- Middle hinge of a rolling camera stand, 1 m above the floor. Staff grip it to hold the stand while they swing the upper post.
- Datum: the pivot, x forward, y up.
- Lower post: 32 mm tube, upright at x = 16, its end at y = −50.
- The hinge stack lies on the pivot: friction ring 76/56 x 2, steel disc 76 x 12, a second ring, a round cover 80 x 14. An M10 screw runs through all.
- Springs with a 20 mm washer press from the other side with 1,520 N.
- The disc's 28 mm shank swings from 11° forward to 25° back of upright.
- An 8 mm pin, 20 from the pivot at 277°, runs in the disc's slot and ends the swing.
- The hinge holds 25 N m. The post must not turn or slip in it.
- Wiped down often; 50 a year.

Friction rings need a stiff, flat seat square to the pivot, and the post's socket must lie true to it. Milling from a 6061 block gives both, with no pattern to pay for.

The block is 44 mm thick, which leaves 5.9 mm each side of the 32.2 mm socket. The socket is 42 mm deep, with two M6 set screws from the springs' side. At least 9 mm of metal is left between it and the hinge pocket.

The pocket, 41 mm in radius, opens upward for the shank's swing, and forward. A groove 1 mm deep centres the first friction ring. Behind it stands a 15 mm wall with the reamed pivot hole, the pin's hole and a 25 mm recess for the springs, where 9 mm remains.

The outline runs on backward into a loop with a 30 mm wide opening for fingers. A large finger is over 20 mm thick at its middle joint and would jam in an opening of 18 mm. The loop's outer edges are rounded by 6 mm, and the opening's own, where the fingers bear, by 3 mm on both faces.

CAD program (CadQuery, mm):

```python
"""Lower knuckle."""

from math import cos, radians, sin, sqrt, tan
import cadquery as cq

DRILL_POINT = 118
POLE = 32
POLE_FIT = 0.2
TONGUE_T = 12
PIVOT = 10
FRICTION_T = 2
EYE_D = 76
LINING_BORE = 56
SPRING_SEAT = (25, 6)
KNUCKLE_T, KNUCKLE_COVER, KNUCKLE_SOCKET = 44, 80, 42
STOP_R = 20
STOP_PIN = 8
STOP_PIN_IN = 9
SWING = 36
LOWER_SOCKET = (16, -92)
LOWER_RANGE = (-20, SWING - 20)
UPPER_LEAN = 9


def polar(r, angle):
    return r * cos(radians(angle)), r * sin(radians(angle))


def rounded(*points):
    """A flat outline. A point is (x, y, radius)."""
    sketch = cq.Sketch().polygon([p[:2] for p in points + points[:1]])
    for x, y, r in points:
        sketch = sketch.reset().vertices(cq.NearestToPointSelector((x, y, 0))).fillet(r)
    return sketch.reset()


LINING_Z, POCKET_Z, POCKET_R = -TONGUE_T / 2 - FRICTION_T, -TONGUE_T / 2 - 1, KNUCKLE_COVER / 2 + 1
KNUCKLE_EDGE = 6
GRIP_EDGE = 3  # round the loop's opening, where fingers bear
LOWER_AIM = 90 + UPPER_LEAN  # direction of the disc's shank as set, in degrees from x


def pin_angle(aim, travel):
    return aim + sum(travel) / 2 + 180


back = -KNUCKLE_T / 2
socket_x, foot = LOWER_SOCKET

# A block with a loop handle at its back
outline = rounded((44, foot, 7), (44, 42, 34), (-50, 42, 24), (-104, 8, 50), (-104, -92, 50), (-54, -126, 14), (-22, foot, 12))
grip = rounded((-86, -8, 10), (-86, -80, 10), (-56, -96, 8.5), (-56, 6, 8.5))  # wide enough for large fingers

body = (
    cq.Workplane("XY", origin=(0, 0, back))
    .placeSketch(outline)
    .extrude(KNUCKLE_T)
    .faces("|Z")
    .edges()
    .fillet(KNUCKLE_EDGE)
)
body = body.cut(cq.Workplane("XY", origin=(0, 0, back)).placeSketch(grip).extrude(KNUCKLE_T))
body = (
    body.faces("|Z")
    .edges(cq.selectors.BoxSelector((-87, -97, back - 1), (-55, 7, -back + 1)))
    .fillet(GRIP_EDGE)
)

# Pocket for the disc, open towards its swing
pocket = (
    cq.Workplane("XY", origin=(0, 0, POCKET_Z))
    .moveTo(-POCKET_R, 0)
    .threePointArc((0, -POCKET_R), (sqrt(POCKET_R**2 - 30**2), -30))
    .lineTo(70, -30)
    .lineTo(70, 70)
    .lineTo(-POCKET_R, 70)
    .close()
    .extrude(KNUCKLE_T)
)
lining = (
    cq.Workplane("XY", origin=(0, 0, LINING_Z))
    .circle((EYE_D + 0.4) / 2)
    .circle((LINING_BORE - 0.4) / 2)
    .extrude(POCKET_Z - LINING_Z)
)
spring_seat = cq.Workplane("XY", origin=(0, 0, back)).circle(SPRING_SEAT[0] / 2).extrude(SPRING_SEAT[1])
socket = (
    cq.Workplane("XZ", origin=(socket_x, foot, 0))
    .circle((POLE + POLE_FIT) / 2)
    .extrude(-KNUCKLE_SOCKET)
)

# Reamed pivot hole
pivot = cq.Workplane("XY", origin=(0, 0, back)).circle((PIVOT + 0.05) / 2).extrude(POCKET_Z - back)

# Reamed blind hole for the stop pin, drilled 1 deeper
pin_d = STOP_PIN - 0.02
drill = round(20 * (pin_d - 0.15)) / 20
drilled = STOP_PIN_IN + 1
stop_pin = (
    cq.Workplane("XZ", origin=(*polar(STOP_R, pin_angle(LOWER_AIM, LOWER_RANGE)), POCKET_Z))
    .polyline([
        (0, 1),
        (pin_d / 2, 1),
        (pin_d / 2, -STOP_PIN_IN),
        (drill / 2, -STOP_PIN_IN),
        (drill / 2, -drilled),
        (0, -drilled - drill / 2 / tan(radians(DRILL_POINT / 2))),
    ])
    .close()
    .revolve(360, (0, 0, 0), (0, 1, 0))
)

# M6 clamping screws, from the back into the socket
screws = (
    cq.Workplane("XY", origin=(0, 0, back))
    .pushPoints([(socket_x, foot + 13), (socket_x, foot + 31)])
    .circle(6 / 2)
    .extrude((KNUCKLE_T - POLE) / 2 + 1)
)

result = (
    body.cut(pocket)
    .cut(lining)
    .cut(spring_seat)
    .cut(socket)
    .cut(pivot)
    .cut(stop_pin)
    .cut(screws)
)
```
